Between a sheet floor and a 120 mm square fan, 29 mm above it, this part leads air to that fan alone and carries four flaps that shut if the fan stops. Measured from the fan's centre and the floor, the flaps' 2 mm pins, 100 mm over their ends, lie upright in the installed module at x ±25.5 and ±30.5, 2.5 mm up. The blades are 25 × 90 mm. They open to 75 degrees, where a nose on each blade needs a stop 1.67 mm to the side of the pivot and 9.7 mm above the floor, between each close pair. Four 7.1 mm standoffs rise from the floor on a 105 mm square, and the floor has a 3.6 mm hole 52 mm above centre. Air enters through 5 mm square holes in the 1 mm floor, at 6 mm pitch, in four bands 4 holes wide and 15 high, centred at x ±12 and ±44. A soft seal, 2 mm thick when squeezed, presses from the fan side. The next fan is 121 mm away. Side walls stand 63.2 mm from centre, and 3 mm leads must stay put along the right one. 16,000 are needed a year; V-0 plastic is required.

Sixteen thousand a year with bearings, stops and cable keepers in one piece calls for moulding, in V-0 PC-ABS. The frame is a 120 mm square cup, 27 mm high, which leaves the 2 mm for the seal. Walls are 2 mm with 1 degree of draft.

Two spars, 2 mm thick and 11 mm high, stand between the close pairs of pivots and stop the noses. Each 2.4 mm eye is split along its length: a cradle open to the fan beside an arch open to the floor. The two mould halves form it without a slide, yet the pin is held both ways.

Holes of 7.7 mm in the base drop over the standoffs, so no screws are needed. A 3 mm peg, 50 mm above centre, lets the frame in only one way round: a quarter turn lands it on the 1 mm web between two air holes. At 52 mm, where the floor has its hole, a quarter turn drops the peg into an air hole that spans 50.5 to 55.5 mm, and the flaps' pins then lie level. The floor's designer is therefore asked to move the 3.6 mm hole from 52 to 50 mm above centre; the frame doesn't seat without that. On the right, two lugs stand 0.9 mm proud and narrow the 3.2 mm channel to 2.3 mm, so a 3 mm lead is pressed in behind them and stays.

The model, in FreeCAD:

```python
"""Louvre frame. It lies on the floor, z = 0, round the fan's standoffs; y is up in the installed module."""

import math

import FreeCAD as App
import Part
from FreeCAD import Vector

T = 1
FAN = 120
FAN_HOLES = 105
FAN_STANDOFF_L = 30
SEAL_T = 3
SEAL_SQUEEZE = 1
LOUVRE_H = FAN_STANDOFF_L - T - (SEAL_T - SEAL_SQUEEZE)
LOUVRE_WALL, LOUVRE_SEAT, DRAFT, SHUT_OFF = 2, 7.7, 1, 3
FLAP_W = 90
FLAP_L = 25
FLAP_GAP = 0.5
FLAP_PIN_D, FLAP_PIN_L, FLAP_EYE, FLAP_AXIS, END_PLAY = 2, 5, 2.4, 2.5, 0.3
SPAR_H = 11
BEARING = (10.5, 6.5, 5.2)
FLAP_OFF = (LOUVRE_WALL + FLAP_PIN_D) / 2 + FLAP_GAP  # from the spar's middle to the pivot
SPAR_X = FLAP_OFF + FLAP_L + FLAP_GAP
FLAP_WINDOW, FLAP_GROOVE = (4 * SPAR_X, FLAP_W + 4 * END_PLAY), FLAP_W + 2 * (FLAP_PIN_L + END_PLAY)
FLAP_PIVOTS = [(spar + side * FLAP_OFF, side) for spar in (-SPAR_X, SPAR_X) for side in (-1, 1)]
PEG_D = 3
PEG_Y = 50  # the floor's hole for it must move here from 52: on a quarter turn the peg lands on the web between two air holes
LUG = (1.8, 12, 2)
LUG_PITCH = 50


def rectangle(width, length, radius, z):
    """A closed wire round the z axis; a radius of 0 leaves the corners sharp."""
    x, y = width / 2 - radius, length / 2 - radius
    corners = [Vector(x, y, z), Vector(-x, y, z), Vector(-x, -y, z), Vector(x, -y, z)]
    if not radius:
        return Part.makePolygon(corners + corners[:1])
    arcs = [
        Part.makeCircle(radius, corner, Vector(0, 0, 1), 90 * i, 90 * (i + 1))
        for i, corner in enumerate(corners)
    ]
    edges = []
    for i, arc in enumerate(arcs):
        following = arcs[(i + 1) % 4]
        edges += [arc, Part.makeLine(arc.Vertexes[-1].Point, following.Vertexes[0].Point)]
    return Part.Wire(edges)


def drafted_block(width, length, radius, start, end, draft=DRAFT):
    """A block that has its full size at z = start and narrows towards z = end."""
    inset = abs(end - start) * math.tan(math.radians(draft))
    end_radius = radius - inset if radius else 0
    return Part.makeLoft([
        rectangle(width, length, radius, start),
        rectangle(width - 2 * inset, length - 2 * inset, end_radius, end),
    ], True, True)


def lowest_face(shape):
    return min(shape.Faces, key=lambda face: face.CenterOfMass.z)


def louvre_cup(inset):
    """The frame's outside, or with its wall as the inset, the room in it."""
    side = FAN - 2 * inset
    cup = drafted_block(side, side, (FAN - FAN_HOLES) / 2 - inset, LOUVRE_H, inset)
    return cup.makeFillet(LOUVRE_WALL / 2, lowest_face(cup).Edges)


def louvre_hollow():
    """The room in the frame, less bearings and spars; the window, a seat for each standoff, and a cradle under each flap's pin."""
    spars = [Vector(-SPAR_X, 0, 0), Vector(SPAR_X, 0, 0)]
    bearing = drafted_block(BEARING[0], FLAP_WINDOW[1] + 2 * BEARING[1], LOUVRE_WALL, 0, BEARING[2])
    room = louvre_cup(LOUVRE_WALL).cut([bearing.translated(spar) for spar in spars])
    floor = lowest_face(room)
    outer = floor.OuterWire
    bearing_edges = [edge for wire in floor.Wires if not wire.isSame(outer) for edge in wire.Edges]
    room = room.makeFillet(LOUVRE_WALL / 2, bearing_edges)

    window = drafted_block(*FLAP_WINDOW, FLAP_GAP, BEARING[2], 0)
    spar_wall = drafted_block(LOUVRE_WALL, FLAP_GROOVE, 0, 0, SPAR_H)
    seats = [
        Part.makeCylinder(LOUVRE_SEAT / 2, 2 * LOUVRE_WALL, Vector(x, y, 0))
        for x in (-FAN_HOLES / 2, FAN_HOLES / 2)
        for y in (-FAN_HOLES / 2, FAN_HOLES / 2)
    ]
    hollow = room.fuse(window).cut([spar_wall.translated(spar) for spar in spars])
    return hollow.fuse(seats + pin_grooves(1).Solids)


def pin_grooves(way):
    """Each eye is two halves side by side: inside, a cradle that is open to the fan (1); outside, an arch that is open to the floor (-1)."""
    meet = (FLAP_WINDOW[1] + FLAP_GROOVE) / 4
    r = FLAP_EYE / 2
    y = -FLAP_GROOVE / 2
    open_end = FLAP_AXIS + way * BEARING[2]
    grooves = []
    for x, _ in FLAP_PIVOTS:
        left, right = Vector(x - r, y, FLAP_AXIS), Vector(x + r, y, FLAP_AXIS)
        arc = Part.Arc(left, Vector(x, y, FLAP_AXIS - way * r), right).toShape()
        sides = Part.makePolygon([right, Vector(x + r, y, open_end), Vector(x - r, y, open_end), left])
        profile = Part.Face(Part.Wire([arc] + sides.Edges))
        grooves.append(profile.extrude(Vector(0, FLAP_GROOVE, 0)))
    grooves = Part.makeCompound(grooves)
    inside = drafted_block(FAN, 2 * meet, 0, -BEARING[2], 3 * BEARING[2], -SHUT_OFF)
    return grooves.common(inside) if way > 0 else grooves.cut(inside)


lugs = [
    Part.makeBox(*LUG, Vector(x - LUG[0] / 2, y - LUG[1] / 2, LOUVRE_H - LUG[2]))
    for x, y in [
        (FAN / 2, -LUG_PITCH / 2),
        (FAN / 2, LUG_PITCH / 2),
        (-FAN / 2, 0),  # a tab that keeps the gate's scar off the seal
    ]
]
peg = Part.makeCylinder(PEG_D / 2, T, Vector(0, PEG_Y, -T))

frame = louvre_cup(0).cut(louvre_hollow()).cut(pin_grooves(-1).Solids)
result = frame.fuse(lugs + [peg]).removeSplitter()
Part.show(result)
```
